In a motor-driven pipette, a crosspiece passes the drive's push on to two rods that strip the tip. All positions are along x from the axis: a 4 mm piston runs through the middle; the drive tube, 9.4 mm across at its end, comes down on top with 34 N; 5 mm fixed guide rods stand at ±17; the 4 mm link rods, with M2 threads, butt against the underside at ±10.5, where 6 mm return springs also press; and fixed ribs at ±14, ending 4.5 mm behind the axis, must catch it if it rises too far. The stroke is 14 mm, the housing is 44.5 mm wide inside, the air is dry and 3,000 are needed yearly.

The piston, tube and rods that this piece meets lie on one line, so a flat bar with five holes does the job. It is cut by laser from 4 mm acetal, which slides on steel without grease, and the holes are drilled in a jig to keep their spacing.

The guide holes are 5.2 mm on 5 mm rods, loose enough not to bind. The middle hole is 5.5 mm: clear of the piston, yet small enough for the drive tube to land on the rim. Screws go through 2.4 mm holes into the link rods.

A width of 12 mm puts the edge 6 mm behind the axis, so the ribs catch 1.5 mm of it. The weakest section is at the middle hole, 6.5 x 4 mm. Taken as a point load, 17 N x 10.5 mm = 180 N mm gives 10 MPa there, far below what acetal bears.

CAD program (CadQuery, mm):

```python
"""Ejector slider."""

import cadquery as cq

CLEAR_M2 = 2.4
GUIDE_X = 17
LINK_X = 10.5
PISTON_PASS = 5.5
DECK_R = 4
SLIDER_W, SLIDER_D, SLIDER_T, SLIDER_BORE = 43.5, 12, 4, 5.2


def pair(x):
    return [(-x, 0), (x, 0)]


slider = (
    cq.Workplane("XY")
    .rect(SLIDER_W, SLIDER_D)
    .extrude(SLIDER_T)
    .edges("|Z")
    .fillet(DECK_R)
)
bores = (
    cq.Workplane("XY")
    .circle(PISTON_PASS / 2)
    .pushPoints(pair(GUIDE_X))
    .circle(SLIDER_BORE / 2)
    .pushPoints(pair(LINK_X))
    .circle(CLEAR_M2 / 2)
    .extrude(SLIDER_T)
)

result = slider.cut(bores)
```
